- Supports the inner end of a sliding switch key in a small robot, so that the key cannot lift off the switch.
- Datum: y from the body's front, h from its underside. The part stands upright, along y.
- Key: a bar 16 mm wide and 3 mm thick, centred at y 72, h 31.5. It slides 2.5 mm, square to this part.
- Floor, h 0 to 3: an opening 12.2 mm along y and 3.2 mm wide, centred at y 72.
- Rear wall, y 87 to 90: an opening 12.2 mm high and 3.2 mm wide, centred at h 28. This wall is fitted last, from behind.
- Room: battery leads hang as far back as y 55.6; the battery holder starts at h 44.5.
- The key lifts with up to 10 N when a thumb presses its outer end.
- 300 a year, without tooling, for dry rooms.

The two openings are 3.2 mm wide, which suits a flat 3 mm plate with a tenon on two edges. I cut it by laser from MDF; it needs no tooling and no screws.

The lower tenon drops into the floor. The rear wall then slides over the other one and holds the guide down against the key's 10 N. Both tenons are 12 x 3 mm, with 0.2 mm of play, and 0.5 mm chamfers lead them in.

The key's slot is 16.5 x 3.5 mm, which gives the bar 0.5 mm of play in width and in height. The lift acts on the slot's roof, so I leave 5.7 mm of wood above it. The plate's top is then at h 39, 5.5 mm below the battery holder.

The front edge is at y 58, 2.4 mm behind the leads, and leaves 5.7 mm beside the slot. Its upper corner has a 3 mm radius.

CAD program (build123d, mm):

```python
"""Key guide. Stands in the bottom plate and is held down by the rear plate; x from the face, y up."""

from build123d import *

SHEET = 3
LENGTH = 90
SLIDE_PLAY = 0.5  # of wood that runs in a cut slot
BOARD_THICK = 1.6
BOARD_Y = 56
SPACER_LONG = 15
BOARD_H = 2 * SHEET + SPACER_LONG
SWITCH_AT = (7.5, 16, 90)
SWITCH_HIGH = 6.4
KEY_BAR = 16
KEY_LIFT = 1  # above the switch's case
KEY_Y = BOARD_Y + SWITCH_AT[1]
KEY_H = BOARD_H + BOARD_THICK + SWITCH_HIGH + KEY_LIFT
GUIDE_FRONT = 58
GUIDE_H = 39
GUIDE_R = 3
GUIDE_TAB, GUIDE_TAB_H = 12, 28

with BuildPart() as guide:
    with BuildSketch() as outline:
        with Locations((GUIDE_FRONT, SHEET)):
            Rectangle(LENGTH - SHEET - GUIDE_FRONT, GUIDE_H - SHEET, align=Align.MIN)
        fillet(outline.vertices().group_by(Axis.Y)[-1].sort_by(Axis.X)[0], GUIDE_R)
        with Locations((KEY_Y, SHEET / 2)):
            Rectangle(GUIDE_TAB, SHEET)
        with Locations((LENGTH - SHEET / 2, GUIDE_TAB_H)):
            Rectangle(SHEET, GUIDE_TAB)
        chamfer(outline.vertices().group_by(Axis.Y)[0] + outline.vertices().group_by(Axis.X)[-1], 0.5)
        with Locations((KEY_Y, KEY_H + SHEET / 2)):
            Rectangle(KEY_BAR + SLIDE_PLAY, SHEET + SLIDE_PLAY, mode=Mode.SUBTRACT)
    extrude(amount=SHEET)

result = guide.part
```
